This hollow shaft carries a nut socket, turns with 1.6 N m (2.5 at peak) and slides back 12 mm under a 35 N push, while a 5.96 mm inner shaft runs through it, guided by an 8 mm bush, 10 long, at the tail. From the socket's rear face, the socket has a 15 mm pilot bore for 4 mm ahead and then an 11.03 mm hexagon to 13 mm, and a screwed collar with 18.5 mm of room inside grips at 2 mm behind; two dry bushes of 15 mm bore span 26 to 73 mm behind, a disc of 12 mm bore with an M3 set screw at 76.3 sits from 73 to 81.5 and stops the shaft's return, and the driving hub's hexagon, 11.03 across flats and 15 long, begins at 108. At rest the tail may reach 118 mm, and 120 shafts are made a year.

Sliding under torque wears the surface long before it strains the section. At 2.5 N m the thinnest hexagon sees only about 14 MPa in torsion. So the shaft is 42CrMo4, turned, milled, hardened and ground.

The journal is 14.96 mm, 0.04 under the bushes. An 18 mm flange, 2 mm thick, is what the collar clamps. Ahead of it a 14.97 mm pilot centres the socket and a hexagon of 10.97 mm drives it.

The tail hexagon is 10.9 mm across flats, so it slides with 0.13 mm clearance. Its flats begin 12 mm ahead of the hub, where the round shaft is too big for the hexagon bore: that step is the travel stop. At rest 9 mm are engaged.

The disc's set screw stands in a flat only 3.2 mm wide, so the flat's walls hold the shaft when the disc strikes. An 8 mm seat in the tail takes the inner bush and leaves 1.45 mm of wall at the flats.

The part in build123d (millimetres):

```python
"""Outer shaft. Its z runs from the socket end, 12 mm ahead of the socket's rear face, toward the tail; the stations (Y) are the whole head's, with that face at -42."""

from collections import namedtuple
from build123d import *

LEAD_IN = 0.3
RUNNING, SLIP, SLIDING = 0.04, 0.03, 0.1  # clearances, taken off the shaft: in a bought bush, on a pilot, in a hexagon that slides
Bush = namedtuple("Bush", "bore d l flange_d flange_t lead")
GUIDE_BUSH = Bush(15, 17, 17, 23, 1, 0.8)
INNER_BUSH = Bush(6, 8, 10, 0, 0, 0.6)
FRONT_Y1 = 30
SLEEVE_FLOAT = 12
SHAFT_Y0, SHAFT_Y1, PILOT_Y, FLANGE_Y0, FLANGE_Y1, FLANGE_D = -54, 75, -46, -42, -40, 18
SHAFT_D, TAIL_D = 15, 12
SHAFT_BORE, SHAFT_AF, NOSE_WAY_D, NOSE_WAY_Y = 7.8, 11, 8.3, 0
FRONT_DISC_Y = FRONT_Y1 + GUIDE_BUSH.flange_t
FRONT_HUB_L = 6.5
FLAT_DEPTH, FLAT_W = 0.7, 3.2  # flats under set screws; the front disc's screw stands between its flat's walls, which hold the shaft when the disc strikes its stop
HUB_Y0 = 66
SHAFT_FLATS_Y = HUB_Y0 - SLEEVE_FLOAT  # the flats' end is the sleeve's stop


def stepped(start, steps, inside=False, lead=LEAD_IN):
    """(diameter, z) along a turned face, z from the station start. A step is (diameter, end station), or (diameter, end station, diameter there) for a cone; corners that stand out get a lead-in."""
    way, points, y = -1 if inside else 1, [], start
    for k, (d, end, *cone) in enumerate(steps):
        last = cone[0] if cone else d
        before = k == 0 or way * (d - steps[k - 1][-1 if len(steps[k - 1]) > 2 else 0]) > 2.5 * lead
        after = k == len(steps) - 1 or way * (last - steps[k + 1][0]) > 2.5 * lead
        points += [(d - way * 2 * lead, y), (d, y + lead)] if before and not cone else [(d, y)]
        points += [(last, end - lead), (last - way * 2 * lead, end)] if after and not cone else [(last, end)]
        y = end
    return [(round(d, 3), round(y - start, 3)) for k, (d, y) in enumerate(points) if k == 0 or (d, y) != points[k - 1]]


SHAFT_OUT = stepped(SHAFT_Y0, [(TAIL_D - SLIP, PILOT_Y + 0.5), (SHAFT_D - SLIP, FLANGE_Y0), (FLANGE_D, FLANGE_Y1), (SHAFT_D - RUNNING, FRONT_DISC_Y), (TAIL_D - SLIP, SHAFT_Y1)])
SHAFT_IN = stepped(SHAFT_Y0, [(NOSE_WAY_D, NOSE_WAY_Y), (SHAFT_BORE, SHAFT_Y1 - INNER_BUSH.l), (INNER_BUSH.d, SHAFT_Y1)], True)
SHAFT_HEXES = [(SHAFT_AF - SLIP, 0, PILOT_Y + 0.5 - SHAFT_Y0), (SHAFT_AF - SLIDING, SHAFT_FLATS_Y - SHAFT_Y0, SHAFT_Y1 - SHAFT_Y0)]
FRONT_SCREW_Y = FRONT_DISC_Y + FRONT_HUB_L / 2
SHAFT_FLATS = [(0, TAIL_D / 2 - FLAT_DEPTH, FRONT_SCREW_Y - FLAT_W / 2 - SHAFT_Y0, FRONT_SCREW_Y + FLAT_W / 2 - SHAFT_Y0)]


def outline(corners):
    """A sketch through corners (u, v) or (u, v, radius)."""
    area = sum(a[0] * b[1] - a[1] * b[0] for a, b in zip(corners, corners[1:] + corners[:1]))
    with BuildSketch(mode=Mode.PRIVATE) as sketch:
        Polygon(*[c[:2] for c in corners[:: 1 if area > 0 else -1]], align=None)
        for u, v, *radius in corners:
            if radius:
                fillet(sketch.vertices().sort_by_distance((u, v, 0))[0], radius[0])
    return sketch.sketch


def half_section(outside, inside=()):
    """The sketch that a turned piece is revolved from."""
    if not inside:
        inside = [(0, outside[0][1]), (0, outside[-1][1])]
    elif inside[-1][0] == 0:
        inside = [*inside, (0, outside[-1][1])]
    return Plane.XZ * outline([(d / 2, z) for d, z in [*outside, *inside[::-1]]])


def cut_flats(flats):
    for turn, r, z0, z1 in flats:
        with Locations(Rot(0, 0, turn) * Pos(r, 0, z0)):
            Box(r, 4 * r, z1 - z0, align=(Align.MIN, Align.CENTER, Align.MIN), mode=Mode.SUBTRACT)


def six_flats(af, z0, z1):
    return [(turn, af / 2, z0, z1) for turn in range(30, 360, 60)]


with BuildPart() as shaft:
    revolve(half_section(SHAFT_OUT, SHAFT_IN), Axis.Z)
    for flats in SHAFT_HEXES:
        cut_flats(six_flats(*flats))
    cut_flats(SHAFT_FLATS)

result = shaft.part
```
